Background: one button on the roof of a small toy drone switches it on and stops its rotors. It passes a finger's press to a switch inside.

Heights are from the top of the switch's plunger at rest:
- The plunger is 2.3 mm across, needs 1.8 N and travels 0.25 mm. Its own spring returns it. The switch body starts 4.0 mm below.
- The roof has a 5.4 mm hole on the same axis. Its outer face slopes from +0.7 mm at the hole's rear edge to +1.4 mm at the front.
- A ring round the hole, inside the roof, ends at -1.3 mm.
- A roof pressed in by 0.3 mm must not work the switch.
- The button must stay in when the toy is turned over. It is set on the plunger before the roof closes.
- 200,000 a year.

Nothing but the plunger carries the button: a blind bore of 2.7 mm drops over it with 0.2 mm of play all round. The 5.0 mm body has the same play in the roof's hole.

A flange 6.6 mm across keeps it in, since it can't pass the 5.4 mm hole. Its top lies at -1.7 mm, 0.4 mm under the ring, so the roof can give that much before it touches.

The top stands at +1.5 mm, just proud of the roof in front and 0.8 mm at the rear. At the end of the press it dips slightly below the front edge, which a soft fingertip follows. A shallow dish marks the middle, with 1.2 mm of material between it and the plunger.

It is moulded in clear ABS, parted halfway up the flange, with the gate in the flange's rim, under the roof.

The model, in CadQuery:

```python
"""Button."""

import math
import cadquery as cq

SEAM = 14
RIB = 0.9
DRAFT = 1
BUTTON_D = 5
BUTTON_TOP = 23.3
BUTTON_PLAY = 0.2
BUTTON_Z = 20.1
BUTTON_FLANGE_D = 6.6
SWITCH_HEIGHT = 7
PLUNGER_D = 2.3
BOARD_T = 0.8
BOARD_TOP = SEAM + BOARD_T


def lean(height, angle=DRAFT):
    return height * math.tan(math.radians(angle))


def make_button():
    """Stands on z = 0 with the top of its flange."""
    top, r = BUTTON_TOP - BUTTON_Z, BUTTON_D / 2
    ceiling, bore = BOARD_TOP + SWITCH_HEIGHT - BUTTON_Z, PLUNGER_D / 2 + BUTTON_PLAY
    return (
        cq.Workplane("XZ")
        .polyline([(0, ceiling), (bore, ceiling), (bore, 0.3 - RIB), (bore + 0.3, -RIB), (BUTTON_FLANGE_D / 2, -RIB), (BUTTON_FLANGE_D / 2, 0), (r, 0),
                   (r - lean(top), top), (1.5, top), (1.2, top - 0.3), (0, top - 0.3)])
        .close()
        .revolve(360, (0, 0), (0, 1))
        .faces(">Z")
        .edges(cq.selectors.RadiusNthSelector(-1))
        .fillet(0.5)
    )


result = make_button()
```
